Design the exchangeable holder that heats a 384-well PCR plate on a shaker. Datum: middle of a flat heated seat, 110 × 74 mm.

The plate is 127.76 × 85.48 mm at the skirt, with 24 × 16 wells at 4.5 mm pitch. The wells are cones of 17.5° included angle, 3.6 mm across at 5.1 mm above the skirt's foot. Clamp pins press the skirt at the (+,+) and (−,−) corners. With no plate, they close to x ±63.4 and y ±42.2.

M2.5 threads are available beyond the seat at x ±58, y −28, 0 and 28, in a frame whose top is 4.2 mm below the seat. They take 10 N cm at most.

Payload is 700 g at 2,000 rpm on a 1 mm throw, 31 N sideways, and lighter is better. Up to 125 °C. Users swap it with a hex key; 400 a year.

Heat reaches the samples mainly through the well walls, so each well gets its own conical pocket: 3.6 mm at the mouth, 17.5°, 5.4 mm deep. A tapered cutter makes all 384 in 6061 aluminium, which conducts well and weighs about 120 g here. The walls between mouths are 0.9 mm thick.

The block is 108.8 × 73 × 7.1 mm. That is barely more than the pockets need, so that it goes up inside the skirt. Two 2 mm thick tabs carry the skirt at the clamped corners, where the pins press. They end at 63.1 and 42 mm, just inside the pins' empty position.

Three countersunk M2.5 screws hold it, two through the tabs and one through a lug. At 10 N cm a screw pulls about 200 N; 3 mm beyond the seat's edge, on a section 9 × 2 mm, that is 100 MPa, which the alloy stands.

How closely pockets and wells touch has to be tried on real plates.

CAD program (FreeCAD, mm):

```python
"""Pocket adapter. For 384-well PCR plates; two corner tabs carry the plate's skirt where the pins press.

The middle of the heated seat, the brief's datum, is at x = 0, y = 0, z = 54.2 (FLAT_TOP)."""

import FreeCAD as App
import Part
from FreeCAD import Vector
from math import asin, cos, degrees, radians, sin, tan


def opposed(x, y):
    return [(x, y), (-x, -y)]


CLEAR = {2: 2.4, 2.5: 2.9, 3: 3.4}
SUNK_HEAD = {2: 4.48, 2.5: 5.6, 3: 6.72}
LEAD_IN = 0.3
NEST_R = 2.2
PLATE_R = 3
FLAT_TOP = 54.2
ADAPTER_TOP = 61.3
HOLE_X = 58
ADAPTER_Y = 28
ADAPTER_SCREWS = [(-HOLE_X, ADAPTER_Y), *opposed(HOLE_X, ADAPTER_Y)]
ADAPTER_L, ADAPTER_W = 108.8, 73
WELL_PITCH, WELL_COLUMNS, WELL_ROWS = 4.5, 24, 16               # ANSI/SLAS 4, 384 wells
POCKET_MOUTH, POCKET_DEPTH, WELL_CONE = 3.6, 5.4, 17.5          # the cone of a 384-well PCR plate
POCKET_FLOOR_D = POCKET_MOUTH - 2 * POCKET_DEPTH * tan(radians(WELL_CONE / 2))
LUG_TOP, LUG_X, LUG_W, LUG_R = 56.2, 61.4, 9, 2.5
TAB_X, TAB_Y, TAB_CHAMFER, TAB_START = 63.1, 42, 5.8, (47, 25)   # just inside the ANSI/SLAS 1 plate, 127.76 x 85.48


def arc(x, y, r, start, end):
    """Start, middle and end point of an arc around (x, y); angles in degrees."""
    angles = [radians(a) for a in (start, (start + end) / 2, end)]
    return [Vector(x + r * cos(a), y + r * sin(a), FLAT_TOP) for a in angles]


def outline(path):
    """Closed face from single points and arcs, joined by straight lines."""
    edges = []
    for here, following in zip(path, path[1:] + path[:1]):
        if len(here) == 3:
            edges.append(Part.Arc(*here).toShape())
        if here[-1].distanceToPoint(following[0]) > 1e-6:
            edges.append(Part.LineSegment(here[-1], following[0]).toShape())
    return Part.Face(Part.Wire(edges))


def holes(points, d, z0, z1):
    return [Part.makeCylinder(d / 2, z1 - z0, Vector(x, y, z0)) for x, y in points]


def sinks(points, d, mouth, z, way):
    """90 degree countersinks from mouth down to d in the face at z; way is +1 if they open upward."""
    depth = (mouth - d) / 2
    return [Part.makeCone(mouth / 2, d / 2, depth, Vector(x, y, z), Vector(0, 0, -way)) for x, y in points]


# Plate above the tabs and the lug
half_l, half_w = ADAPTER_L / 2, ADAPTER_W / 2
plate = Part.makeBox(ADAPTER_L, ADAPTER_W, ADAPTER_TOP - LUG_TOP, Vector(-half_l, -half_w, LUG_TOP))
plate = plate.makeFillet(PLATE_R, [e for e in plate.Edges if e.BoundBox.ZLength > 1])
plate = plate.makeChamfer(LEAD_IN, [e for e in plate.Edges if e.BoundBox.ZMin > ADAPTER_TOP - 0.01])

# Tab with its two inner corners rounded, and the same turned by half a turn
x, y = TAB_START
tab = [(TAB_X, y), (TAB_X, TAB_Y - TAB_CHAMFER), (TAB_X - TAB_CHAMFER, TAB_Y), (x, TAB_Y)]
tab_path = [
    arc(half_l + NEST_R, y - NEST_R, NEST_R, 180, 90),
    *[[Vector(a, b, FLAT_TOP)] for a, b in tab],
    arc(x - NEST_R, half_w + NEST_R, NEST_R, 0, -90),
]
opposite_tab_path = [[Vector(-p.x, -p.y, p.z) for p in points] for points in tab_path]

# The lug's upper inner round runs into the plate's corner round
corner_x, corner_y = half_l - PLATE_R, half_w - PLATE_R
lug_low, lug_high = ADAPTER_Y - LUG_W / 2, ADAPTER_Y + LUG_W / 2
nest_y = lug_high + NEST_R
lean = degrees(asin((nest_y - corner_y) / (PLATE_R + NEST_R)))
nest_x = -corner_x - (PLATE_R + NEST_R) * cos(radians(lean))

foot = outline([
    arc(corner_x, -corner_y, PLATE_R, -90, 0),
    *tab_path,
    arc(-corner_x, corner_y, PLATE_R, 90, 180 - lean),
    arc(nest_x, nest_y, NEST_R, -lean, -90),
    arc(-LUG_X + LUG_R, lug_high - LUG_R, LUG_R, 90, 180),
    arc(-LUG_X + LUG_R, lug_low + LUG_R, LUG_R, 180, 270),
    arc(-half_l - NEST_R, lug_low - NEST_R, NEST_R, 90, 0),
    *opposite_tab_path,
]).extrude(Vector(0, 0, LUG_TOP - FLAT_TOP))
adapter = foot.fuse(plate).removeSplitter()

# Screws
adapter = adapter.cut(holes(ADAPTER_SCREWS, CLEAR[2.5], FLAT_TOP, LUG_TOP))
adapter = adapter.cut(sinks(ADAPTER_SCREWS, CLEAR[2.5], SUNK_HEAD[2.5], LUG_TOP, 1))

# Pockets
pockets = []
for column in range(WELL_COLUMNS):
    for row in range(WELL_ROWS):
        place = Vector(
            (column - (WELL_COLUMNS - 1) / 2) * WELL_PITCH,
            (row - (WELL_ROWS - 1) / 2) * WELL_PITCH,
            ADAPTER_TOP - POCKET_DEPTH,
        )
        pockets.append(Part.makeCone(POCKET_FLOOR_D / 2, POCKET_MOUTH / 2, POCKET_DEPTH, place))
adapter = adapter.cut(pockets)

result = adapter
Part.show(result)
```
